- Hollow neck that carries a pipette's tip manifold, lets it swivel under the handle, and guides the pushrod through its middle.
- Datum: the handle's lower end face, against which the neck seats.
- Handle, above: reamed 10 mm bore, 16.6 mm deep, its mouth widened to 11.2 mm. At 16.6 mm the neck must stop the pushrod's 9 mm cap.
- Nut, below: 13.8 mm inside. A washer on its lip lies 2.65 mm under the datum; an O-ring, 10 x 1.5 mm, needs 1.15 mm of that. Washer (10.2 mm hole) and nut go on from below.
- Manifold frame: reamed 10 mm socket from 11.9 to 30.1 mm below, where a moving crossbar begins. Two 1.5 mm pins enter from opposite sides at 22.6 mm.
- Pushrod: 4.97 mm, in two bushes 7 mm outside and 5 mm long, set far apart.
- Loads: 100 N upward, or 80 N at 49.5 mm off axis.
- Autoclaved at 121 °C; 3,000 a year.

With 80 N on an end channel the neck bends under 80 x 49.5 = 3,960 N mm, yet it must stay slim and hollow. At the journal, 9.97 mm outside and 7 mm inside, the section modulus is 73.7 mm³ and the stress 54 MPa. Stainless 303 bears that through repeated steam cycles and turns easily.

- **Journal:** 9.97 mm gives 0.03 mm of play in the handle's bore. Its top face is the pushrod's stop.
- **Flange:** 2.65 - 1.15 = 1.5 mm thick, so the O-ring gets its squeeze without adjustment. Both roots have a 0.4 mm radius against cracks, and the bore's widened mouth clears the upper one.
- **Foot:** 10.03 mm, a 0.03 mm press in the frame, yet small enough for the washer to pass. It ends 0.5 mm short of the crossbar.
- **Bore:** a straight 7 mm takes a bush at each end, 41.2 mm between centres. The cross hole lies clear of the lower bush.

Journal, flange and bore are cut in one chucking, so they run true to each other.

The model, in build123d:

```python
"""Neck. Its top is the swivel's journal; a bush at each end guides the pushrod.

The solid stands on its foot, at height 0; the brief's datum is the flange's upper face, at height 29.6.
"""

from build123d import *

CUT = Mode.SUBTRACT
DRAFT = 0.6
PIN_D = 1.5
RUNNING_PLAY = 0.03
TIP_L = 51
TIP_GAP = 1
DRAW = 17
BLOW_OUT = 3
SPARE_TRAVEL = 0.5
MANIFOLD_Z = TIP_L + TIP_GAP
BAR_Z = 43
BAR_H = 8
BEAM_SHELF = BAR_Z + BAR_H + DRAW + SPARE_TRAVEL
SOCKET_PIN_Z = 76
NECK_Z = BEAM_SHELF + 0.5
HANDLE_Z = 160
DROP = HANDLE_Z - MANIFOLD_Z
NOSE_L = 9.4
NECK_D, NECK_PRESS, NECK_FLANGE_D, NECK_FLANGE_H, NECK_ROOT_R, LEAD_IN = 10, 0.03, 13.4, 1.5, 0.4, 0.5
BUSH_D = 7
CAP_H = 2
MAGNET_Z = 12.7
CAP_Z = MAGNET_Z - CAP_H
NECK_TOP = CAP_Z - BLOW_OUT - SPARE_TRAVEL
NECK_L = DROP + NECK_TOP - NECK_Z
JOURNAL_L = NOSE_L + NECK_TOP


def upright(y, x=0, z=0, way=1):
    """A sketch plane that looks to the back or to the front."""
    return Plane((x, y, z), x_dir=(1, 0, 0), z_dir=(0, way, 0))


def post(plane, d, length, taper=DRAFT, mode=Mode.ADD):
    """A round boss or hole that narrows away from the plane."""
    with BuildSketch(plane) as s:
        Circle(d / 2)
    extrude(s.sketch, length, dir=plane.z_dir, taper=taper, mode=mode)


def turned(*points, mode=Mode.ADD):
    """A profile of (diameter, height) revolved about z."""
    with BuildSketch(Plane.XZ) as s:
        Polygon(*[(d / 2, z) for d, z in points], align=None)
    revolve(s.sketch, Axis.Z, mode=mode)


foot, journal, flange = NECK_D + NECK_PRESS, NECK_D - RUNNING_PLAY, NECK_L - JOURNAL_L
with BuildPart() as p:
    turned((BUSH_D, 0), (foot - LEAD_IN, 0), (foot, LEAD_IN), (foot, flange - NECK_FLANGE_H), (NECK_FLANGE_D, flange - NECK_FLANGE_H), (NECK_FLANGE_D, flange),
           (journal, flange), (journal, NECK_L - LEAD_IN), (journal - 2 * LEAD_IN, NECK_L), (BUSH_D, NECK_L))
    fillet(p.edges().filter_by(GeomType.CIRCLE).filter_by_position(Axis.Z, flange - 2, flange + 1).sort_by(SortBy.RADIUS)[:2], NECK_ROOT_R)
    post(upright(-NECK_D, z=SOCKET_PIN_Z - NECK_Z), PIN_D, 2 * NECK_D, taper=0, mode=CUT)

result = p.part
```
